- Role: turns at the bottom of a ball hopper and lets tennis balls (65.4 to 68.6 mm) fall one by one, each 2 s at 45°/s.
- Datum: the disc's axis and the top of the fixed deck below.
- Drop hole: 78 mm, centred 65 from the axis.
- Spring leaf over the drop hole: fixed to the hopper, 69 above the deck there; it keeps the next ball out of the pocket.
- Well round the disc: radius 117 at the deck, 118 at the top.
- Hopper floor: 58 above the deck; balls must roll on without a step.
- Drive hub, 30 mm: its top face 17 above the deck, with an 11 mm pilot and four M4 holes on a 20 circle.
- A rubber stirrer plugs into the centre from above: 30 mm plug, 25 deep, two 3.5 screws 24 either side.
- Torque: 3.5 N m, 7 at most; it may reverse.
- Annual quantity: 3,000.

Four pockets give a ball per quarter turn, which is 2 s at 45°/s. They are 74 mm at the bottom, 5.4 more than the largest ball, and sit on the drop hole's radius. Over the top 12 mm they open by 6 all round, so balls find their way in.

The disc is 228 mm across and stands 4 above the deck, free of felt and grit. Its 54 height then brings it level with the hopper's floor. That is less than a ball's diameter, so a pocket with a ball in it has no room for a second one. Over the drop hole the pocket empties, and there only the hopper's spring leaf keeps the next ball from following.

A solid disc this thick would sink badly and cool slowly. It is moulded in ABS as a hollow form, 2.5 thick and open below, with 1° of draft. The pocket walls tie top and rim together. A central cup drops to the hub, where four screws take the torque, and it receives the stirrer's plug. Two cored bosses beside it take the stirrer's screws.

CAD program (CadQuery, mm):

```python
"""Feed disc. z = 0 is its underside, 4 above the deck."""

import math
import cadquery as cq

INSIDE_R = 1.5
DRAFT = 1
TAPPING_PILOT, TAPPING_BOSS = 2.6, 8  # for 3.5 screws
CLEAR = {3: 3.4, 4: 4.5, 5: 5.5, 6: 6.6, 8: 8.5, 10: 10.5}  # clearance holes
DISC_R = 114
DISC_H = 54
DISC_WALL = 2.5
POCKET_D = 74
POCKET_R = 65
FUNNEL = 6
FUNNEL_H = 12
DISC_HUB_H = 14
DISC_PILOT = 11
DISC_PCD = 20
DISC_CUP_R = 17
STIRRER_SCREW_R = 24
STIRRER_PILOT = 11


def tan(degrees):
    return math.tan(math.radians(degrees))


def polar(radius, degrees, about=(0, 0)):
    return (about[0] + radius * math.cos(math.radians(degrees)), about[1] + radius * math.sin(math.radians(degrees)))


def pilots(points, z, depth):
    """Cored holes for tapping screws, down from z."""
    return [cq.Solid.makeCone(TAPPING_PILOT / 2 - 0.05, TAPPING_PILOT / 2 + 0.1, depth, cq.Vector(*p, z - depth)) for p in points]


def ring(radius, count, start=0):
    return [polar(radius, start + 360 * k / count) for k in range(count)]


def turned(points, fillets):
    """A section revolved about z, with (corner, radius) fillets."""
    section = cq.Sketch().polygon([*points, points[0]])
    for corner, radius in fillets:
        section = section.reset().vertices(cq.selectors.NearestToPointSelector((*corner, 0))).fillet(radius)
    return cq.Workplane("XZ").placeSketch(section.reset()).revolve(360, (0, 0, 0), (0, 1, 0))


DISC_SCREWS = ring(DISC_PCD / 2, 4, 45)
DISC_CUP_Z = DISC_HUB_H - 1
STIRRER_SCREWS = ring(STIRRER_SCREW_R, 2, 90)


def disc_form(inset):
    """The feed disc's outside, or with inset = DISC_WALL the room under it."""
    slope, top = tan(DRAFT), DISC_H - inset
    bore, knee = POCKET_D / 2 + inset, DISC_H - FUNNEL_H - 0.25 * inset
    mouth, cup, cup_z = bore + knee * slope, DISC_CUP_R - DISC_WALL + inset, DISC_CUP_Z + DISC_WALL - inset
    lip = mouth + (top - knee) * FUNNEL / FUNNEL_H
    radius = DISC_WALL + INSIDE_R - inset
    pocket = turned(
        [(0, 0), (bore, 0), (mouth, knee), (lip, top), polar(FUNNEL / 2, DRAFT, (lip, top)), (0, top + FUNNEL)],
        [((lip, top), radius)],
    )

    rim = (DISC_R - inset - top * slope, top)
    brim = (cup + (top - cup_z) * slope, top)
    fillets = [(rim, radius), ((cup, cup_z), DISC_WALL / 4)]
    if inset:
        fillets.append((brim, radius))
    form = turned([(0, 0), (DISC_R - inset, 0), rim, brim, (cup, cup_z), (0, cup_z)], fillets)
    if inset:
        boss_h = STIRRER_PILOT + 2
        for x, y in STIRRER_SCREWS:  # bosses for the stirrer
            form = form.cut(cq.Solid.makeCone(TAPPING_BOSS / 2 - 0.3, TAPPING_BOSS / 2, boss_h, cq.Vector(x, y, DISC_H - boss_h)))
        # the roots of the bosses
        form = form.edges().filter(lambda e: e.Center().z > top - 0.1 and abs(e.Center().y) > 1).fillet(DISC_WALL / 4)
    for x, y in ring(POCKET_R, 4, 45):
        form = form.cut(pocket.translate((x, y, 0)))
    return form


def disc_holes():
    floor = [((0, 0), DISC_PILOT + 0.2)] + [(p, CLEAR[4]) for p in DISC_SCREWS]
    return [cq.Solid.makeCone(d / 2, d / 2 + 0.05, DISC_WALL, cq.Vector(*p, DISC_CUP_Z)) for p, d in floor] + pilots(STIRRER_SCREWS, DISC_H, STIRRER_PILOT)


disc = disc_form(0).cut(disc_form(DISC_WALL))
for hole in disc_holes():
    disc = disc.cut(hole)

result = disc
```
